- Backbone of a robot's foot: it hangs under the ankle and holds two bar load cells, one for the toe and one for the heel.
- Datum: the point under the ankle; x across, y forward.
- Above: a riser, 30 × 22 mm, held by four M2 screws from the top at ±8 mm both ways. They need threads here. The riser's underside has an 8.5 mm opening for the head of the cell screw at (7.5, 0), which lies on this plate.
- Below, each on a 1.52 mm shim that leaves the cell room to bend: the toe cell's fixed end, two M4 screws at x = 7.5, y = 0 and 15; the heel cell's, at x = −7.5, y = 47 and 32. The heel's load enters its cell at y = −15.5.
- Each cell needs an adjustable stop above its free part, at (7.5, 49) and (−7.5, −15.5), set to touch at 5.5 kg.
- The toe cell's wires come down in front of the riser.
- It sits inside a small shoe. Two a year.

The heel cell is the hard case: its load enters behind the ankle but reaches the plate in front, so the plate carries it back to the riser. At the stop's setting that is 54 N, and at the M4 hole 32 mm ahead the lever is 47.5 mm: 2.57 N m. There the plate is 17 mm wide less a 4.5 mm hole. With 2.66 mm of thickness that leaves 14.7 mm³ and 174 MPa. S235 yields at 235; 5052-H32 aluminium, at about 193, would have almost no margin.

Steel also takes the threads: M2 for the riser's screws, and M3 for a set screw over each cell as its stop.

The outline is 30 × 72 mm, laser-cut. A notch from y = 21 to 43 lets the toe cell's wires down, and a corner behind the riser, which carries little, is cut off to save weight. The holes are drilled and tapped in a jig, and the plate is zinc plated.

The model, in CadQuery:

```python
"""Foot plate."""

import cadquery as cq

clear = {2: 2.2, 2.5: 2.7, 3: 3.2, 4: 4.5, 5: 5.5}
grid = 8                        # the riser's screws, from the middle, both ways
square = [(x, y) for x in (-grid, grid) for y in (-grid, grid)]
plate_t = 2.66
foot_width, foot_ends, foot_r = 30, (-19, 53), 2.5
foot_corner, foot_notch = (-1, -12), (2, 21, 43)
cell_pitch = 15
cell_x, toe_cell_y, heel_cell_y = 7.5, 0, 47                  # first fixed screw of each cell
overload_stops = [(cell_x, 49), (-cell_x, -15.5)]
overload_screw = (3, 3)
cell_screws = [(cell_x, toe_cell_y), (cell_x, toe_cell_y + cell_pitch), (-cell_x, heel_cell_y), (-cell_x, heel_cell_y - cell_pitch)]


def foot_outline():
    """Corners, anticlockwise."""
    half, (rear, front), (corner_x, corner_y), (notch_x, notch_from, notch_to) = foot_width / 2, foot_ends, foot_corner, foot_notch
    return [(-half, rear), (corner_x, rear), (corner_x, corner_y), (half, corner_y), (half, notch_from), (notch_x, notch_from),
            (notch_x, notch_to), (half, notch_to), (half, front), (-half, front)]


plate = cq.Workplane("XY").polyline(foot_outline()).close().extrude(plate_t).edges("|Z").fillet(foot_r)
for d, points in ((clear[4], cell_screws), (2, square), (overload_screw[0], overload_stops)):
    plate = plate.faces(">Z").workplane(origin=(0, 0, 0)).pushPoints(points).hole(d)

result = plate
```
